A pneumatic gripper picks up Ø40 mm cylinders of up to 0.5 kg by one end. This is its left finger, which also carries the sensor that tells light from dark. A mirrored finger without sensor works against it.

Datum: the gripper's axis at the fingers' base, x to the right, y to the rear, z away from the robot, jaws shut.
- The jaw's face is at x = -18, with M4 threads at y = 0, z = 6 and 21. A Ø7 x 3 mm centring sleeve sits half in each.
- Each jaw opens 5 mm and pushes with up to 80 N.
- The cylinder lies along y, centred at x = 0, z = 20. Its end face is at y = -45 and its body in front.
- The sensor has an M4 x 7 mm thread and 9 mm behind it, with a lead to the rear.
- A Ø10 x 5 mm rubber pad cushions the end face.
- 800 a year.

Sleeve seats, cylinder seat and sensor must agree in position, so I mill the finger from one block of 6061-T6.

The seat is part of a Ø40 bore, 9 mm deep, with a 1.5 mm lead-in. Its centre is set 1 mm past the axis, so the jaw has 1 mm of stroke left to press with. The tip rises to z = 34, and with the hand pointing down it reaches under the cylinder. On the robot's side the seat would thin to a ledge under 3 mm, so I cut that away.

The sensor screws flush into the seat's floor, 16 mm from the cylinder's centre, where it always faces the end. A recess behind it takes its body and lead. The pad sits 4 mm deep and stands 1 mm proud.

At the screws 80 N x 48.5 mm bends a section 9 mm thick, to under 20 MPa.

The raised tip's inner face is at x = -16, and I ask the mirrored finger's designer for x = 16. With each jaw 5 mm open the tips then stand 42 mm apart, so a Ø40 mm cylinder has 1 mm a side when the hand points down and lets it go. At x = -15 and 15 they would stand 40 mm apart, with no play, and could catch it. The tip still holds the cylinder 10.5 mm below its centre.

The part in build123d (millimetres):

```python
"""Left finger."""

from math import radians, tan
from typing import NamedTuple
from build123d import *

FRONT = (0, -1, 0)


class Holes(NamedTuple):
    """Like holes: their mouths, and the way out of the metal. kind: drill, ream, sink (flat floor), tap or tap through."""
    mouths: list
    out: tuple
    d: float
    depth: float
    kind: str = "drill"


def at_x(x, spots, z=0):
    return [(x, u, z + v) for u, v in spots]


def at_y(y, spots):
    return [(u, y, v) for u, v in spots]


PITCH = {2: 0.4, 2.5: 0.45, 3: 0.5, 4: 0.7, 5: 0.8, 6: 1, 8: 1.25}
CLEAR = {2: 2.4, 2.5: 2.9, 3: 3.4, 4: 4.5, 5: 5.5, 6: 6.6, 8: 9}
LEAD_IN = 0.5
SLEEVE_D = 7
SLEEVE_SEAT = 1.6
JAW_OUT = 18
FINGER_H = 29
FINGER_OUT = 27
FINGER_SCREWS = [(0, 6), (0, 21)]
FINGER_TIP, GRIP_FLOOR, GRIP_Z, GRIP_D, GRIP_LEAD = -53, -44, 20, 40, 1.5  # the fingers take the station's 40 mm workpieces, of 0.5 kg at most
HORN_IN, HORN_ROOT, HORN_TOP, LEDGE_IN = 16, -20, 34, 9  # each tip rises to a horn above the seat, which clears the workpiece by 1 mm when open, and its ledge below is cut back
GRIP_SPARE = 1  # stroke that each jaw has left when it meets the workpiece
PAD_AT, PAD_D, PAD_DEPTH = (9, 15), 10, 4
SENSOR_AT, SENSOR_THREAD, SENSOR_ROOM = (-6, 5.5), 7, (13, 11)  # the sensor looks at the workpiece, flush with the seat's floor, from a recess under the finger


def cut_holes(*sets):
    for holes in sets:
        with Locations(*[Plane(mouth, z_dir=holes.out) for mouth in holes.mouths]):
            sunk = (Align.CENTER, Align.CENTER, Align.MAX)
            Cylinder(holes.d / 2, holes.depth, align=sunk, mode=Mode.SUBTRACT)
            if holes.kind == "tap":  # the tap drill goes on under the thread
                Cylinder((holes.d - PITCH[holes.d]) / 2, holes.depth + 2 * PITCH[holes.d], align=sunk, mode=Mode.SUBTRACT)


def window(u0, u1, v0, v1, corner=0):
    with BuildSketch() as outline:
        with Locations(((u0 + u1) / 2, (v0 + v1) / 2)):
            Rectangle(u1 - u0, v1 - v0)
        if corner:
            fillet(outline.vertices(), corner)
    return outline.sketch


def upright(outline, z0, z1, draft=0):
    """An x-y outline, drawn from z0 to z1."""
    with BuildPart() as prism:
        with BuildSketch(Plane.XY.offset(z0)):
            add(outline)
        extrude(amount=z1 - z0, taper=draft)
    return prism.part


def across(outline, x0, x1, draft=(0, 0)):
    """A y-z outline, drawn from x0 to x1. Each end may lean in from the parting at y = 0."""
    with BuildPart() as prism:
        with BuildSketch(Plane.YZ.offset(x0)):
            add(outline)
        extrude(amount=x1 - x0)
        if any(draft):
            left, right = (100 * tan(radians(angle)) for angle in draft)
            with BuildSketch():
                Polygon((x0, 0), (x0 + left, -100), (x1 - right, -100), (x1, 0), (x1 - right, 100), (x0 + left, 100), align=None)
            extrude(amount=500, both=True, mode=Mode.INTERSECT)
    return prism.part


def turned(profile):
    """A solid of revolution about z, from (diameter, z) corners; a third size rounds the corner."""
    with BuildPart() as piece:
        with BuildSketch(Plane.XZ) as section:
            with BuildLine():
                Polyline([(d / 2, z) for d, z, *_ in profile], close=True)
            make_face()
            for d, z, *radius in profile:
                if radius:
                    fillet(section.vertices().sort_by_distance((d / 2, z))[0], *radius)
        revolve(axis=Axis.Z)
    return piece.part


def cut_seat(mouth, out, d, depth, lead=LEAD_IN):
    """A bored seat with its lead-in."""
    seat = turned([(0, 0), (0, -depth), (d, -depth), (d, -lead), (d + 2 * lead, 0)])
    add(Plane(mouth, z_dir=out) * seat, mode=Mode.SUBTRACT)


def finger_outline(side):
    with BuildSketch() as outline:
        Polygon((JAW_OUT, 11), (JAW_OUT, -11), (2, -11), (2, FINGER_TIP), (24, FINGER_TIP), (FINGER_OUT, -14), (FINGER_OUT, 11), align=None)
        fillet(outline.vertices().sort_by_distance((JAW_OUT, -11))[0], 5.5)
        if side < 0:
            mirror(about=Plane.YZ, mode=Mode.REPLACE)
    return outline.sketch


def finger_holes(side):
    holes = {"screws": Holes(at_x(side * JAW_OUT, FINGER_SCREWS), (-side, 0, 0), CLEAR[4], FINGER_OUT - JAW_OUT),
             "sleeves": Holes(at_x(side * JAW_OUT, FINGER_SCREWS), (-side, 0, 0), SLEEVE_D, SLEEVE_SEAT, "sink"),
             "pad": Holes([(side * PAD_AT[0], GRIP_FLOOR, PAD_AT[1])], FRONT, PAD_D, PAD_DEPTH, "sink")}
    if side < 0:
        holes["sensor"] = Holes(at_y(GRIP_FLOOR, [SENSOR_AT]), FRONT, 4, SENSOR_THREAD, "tap through")
    return holes


def sensor_recess():
    return window(-SENSOR_ROOM[0], 3, GRIP_FLOOR + SENSOR_THREAD, -6, 3.5)


side = -1

with BuildSketch() as horn:
    Polygon((FINGER_TIP, FINGER_H), (HORN_ROOT, FINGER_H), (FINGER_TIP, HORN_TOP), align=None)
with BuildPart() as piece:
    add(across(horn.sketch, *sorted((side * HORN_IN, side * FINGER_OUT))))
    add(upright(finger_outline(side), 0, HORN_TOP), mode=Mode.INTERSECT)
    add(upright(finger_outline(side), 0, FINGER_H))
    cut_seat((-side * GRIP_SPARE, FINGER_TIP, GRIP_Z), FRONT, GRIP_D, GRIP_FLOOR - FINGER_TIP, GRIP_LEAD)
    add(upright(window(-LEDGE_IN, LEDGE_IN, FINGER_TIP, GRIP_FLOOR), 0, GRIP_Z), mode=Mode.SUBTRACT)
    if side < 0:
        add(upright(sensor_recess(), 0, SENSOR_ROOM[1]), mode=Mode.SUBTRACT)
    cut_holes(*finger_holes(side).values())

result = piece.part
```
